Two conductors in each plasma etcher bring 650 W at 13.56 MHz from a matching unit to two metal bands round a ceramic tube, which makes 120 conductors a year. Taking the tube's axis as datum, the band's rim lies at 60 mm and has a radial M5 hole 9 mm deep in a fin 9 mm thick; the matching unit's face lies at 115 mm and has a plain 8 mm socket 12 mm deep, in line with that hole. An earthed wall just before this face has a 26 mm opening for the conductor, the space is swept by a fan, and the matching unit is pushed on last, sliding 15 mm along both conductors at once.

At 13.56 MHz the current runs in the outer 0.02 mm of a conductor, so the surface counts: good metal and plenty of girth. I use copper rod 8 mm in diameter, which also fits the socket directly.

The two ends differ because of the assembly. One has an M5 stud, 5.5 mm long, and is screwed into the band until its shoulder seats on the fin. The other end is plain and plugs in, since the matching unit slides over both rods together and neither could then be turned. A taper from 6 to 8 mm over the last 2 mm helps both tips find their sockets.

The rod is 65 mm long from its shoulder: 55 mm to the matching unit's face and 10 mm inside. That leaves 2 mm at the bottom of the socket for tolerances. In the middle of the 26 mm opening it keeps (26 - 8) / 2 = 9 mm of air to the earthed wall. It is a plain lathe part but for two milled flats, 7 mm across, from 5 to 13 mm behind the shoulder. Round all over, it would give a spanner no hold, and a shoulder that is only finger-tight can work loose and burn under this current.

The part in CadQuery (millimetres):

```python
"""Source rod. Screwed into a band; its other end plugs into the matching unit.

The shoulder is at z = 0, 60 from the tube's axis, and +z points towards that axis.
"""

import cadquery as cq

COARSE = {3: 0.5, 4: 0.7, 5: 0.8, 6: 1, 8: 1.25, 10: 1.5, 16: 2}
ISO_MATCH_X = 115
FIN_R = 60


def turned(profile):
    """A revolve about z of (radius, z) corners."""
    return cq.Workplane("XZ").polyline(profile).close().revolve(360, (0, 0), (0, 1))


def stud(d, pitch, length, level=0, way=1):
    """The outline of a threaded end with its relief, from the shoulder to the tip."""
    core = d / 2 - 0.7 * pitch
    return [(r, level + way * z) for r, z in ((core, 0), (core, 2 * pitch), (d / 2, 2 * pitch), (d / 2, length - 0.7 * pitch), (core, length))]


length = ISO_MATCH_X + 10 - FIN_R
result = turned([(0, -length), (3, -length), (4, 2 - length), (4, 0), *stud(5, COARSE[5], 5.5), (0, 5.5)])
for side in (-1, 1):  # spanner flats, 7 across
    result = result.cut(cq.Workplane("XY").box(2, 8, 8).translate((side * 4.5, 0, -9)))
```
